The first gear of a mini servo sits on the motor's shaft and drives a 41-tooth wheel at 41:9. We build 10,000 servos a year with one each.

Measure from the motor's face, upward, in mm. The shaft is 0.8 across and ends at 2.0. Between 0.6 and 1.7 it carries eight fine knurl ridges, 0.83 over their tops. A bearing boss, 4 across, stands 0.5 high round it. The wheel's axis is 5 mm away; its teeth are module 0.2, 20°, shifted inward by half a module, and lie between 1.2 and 2.0. Around the pinion there is a 3 mm bore, closed at 2.2.

Torque reaches 4.1 mN·m at stall, speed 29,500 rpm on a full battery. The teeth are greased.

A stalled motor puts only 4.1 / 0.9 = 4.6 N on the teeth, so free-cutting brass C360 is strong enough. It also comes as drawn pinion wire with the teeth already on. The part is then sawn, faced and bored, with no tooth cutting.

The ratio and the 5 mm centre distance fix nine teeth at module 0.2. So few would be undercut, so they are shifted outward by half a module, which matches the wheel. The tips are trimmed by 0.2 modules to keep them from getting too narrow, and end at 2.32 mm across.

The root is 1.5 mm across and leaves a 0.35 mm rim round the shaft. A plain press fit would stretch that. Instead the bore is 0.8 mm, the shaft's own size, and the ridges bite 0.015 mm into it.

At 1.4 mm long it ends flush with the shaft, covers the wheel's full face and stays 0.1 mm off the boss.

CAD program (CadQuery, mm):

```python
"""Motor pinion. z = 0 is its upper end, 2.0 above the motor's face; it reaches down to z = -1.4."""

import math
import cadquery as cq

MESH_1 = (0.2, 9, 41, 0.5)                       # motor pinion to wheel 1
TIP_TRIM = 0.2                                   # in modules, off the pinions' tips, which leaves them lands over 0.4 modules
BACKLASH = 0.015                                 # off each tooth
ROOT_CLEARANCE = 0.25                            # in modules; the root is rounded within it


def pinion_of(mesh):
    return dict(module=mesh[0], teeth=mesh[1], shift=mesh[3], trim=TIP_TRIM)


def tip_d(module, teeth, shift, trim=0):
    return module * (teeth + 2 + 2 * shift - 2 * trim)


def root_d(module, teeth, shift):
    return module * (teeth - 2 - 2 * ROOT_CLEARANCE + 2 * shift)


MOTOR_SHAFT_D = 0.8
MOTOR_PINION_L = 1.4


def polar(radius, angle):
    return radius * math.cos(angle), radius * math.sin(angle)


def toothed(module, teeth, shift, trim=0, pressure_angle=20, outside=None, backlash=BACKLASH, phase=0):
    """Outline of an involute gear with a tooth on +X; outside: a blank smaller than the full tips."""
    pressure = math.radians(pressure_angle)
    base = module * teeth / 2 * math.cos(pressure)
    root, tip = root_d(module, teeth, shift) / 2, (outside or tip_d(module, teeth, shift, trim)) / 2
    thickness = module * (math.pi / 2 + 2 * shift * math.tan(pressure)) - backlash

    def half_tooth(radius):
        angle = math.acos(min(base / radius, 1))
        return thickness / (module * teeth) + math.tan(pressure) - pressure - math.tan(angle) + angle

    foot = root + ROOT_CLEARANCE * module
    flank = [foot + (tip - foot) * k / 4 for k in range(5)]
    pitch = 2 * math.pi / teeth
    outline = cq.Workplane("XY").moveTo(*polar(foot, pitch * phase - half_tooth(foot)))
    for tooth in range(teeth):
        at = pitch * (tooth + phase)
        rising = [polar(r, at - half_tooth(r)) for r in flank]
        falling = [polar(r, at + half_tooth(r)) for r in reversed(flank)]
        outline = (
            outline
            .spline(rising[1:], includeCurrent=True)
            .threePointArc(polar(tip, at), falling[0])
            .spline(falling[1:], includeCurrent=True)
            .threePointArc(polar(root, at + pitch / 2), polar(foot, at + pitch - half_tooth(foot)))
        )
    return outline.close()


result = (
    toothed(**pinion_of(MESH_1))
    .extrude(-MOTOR_PINION_L)
    .faces(">Z")
    .workplane(origin=(0, 0, 0))
    .hole(MOTOR_SHAFT_D)
)
```
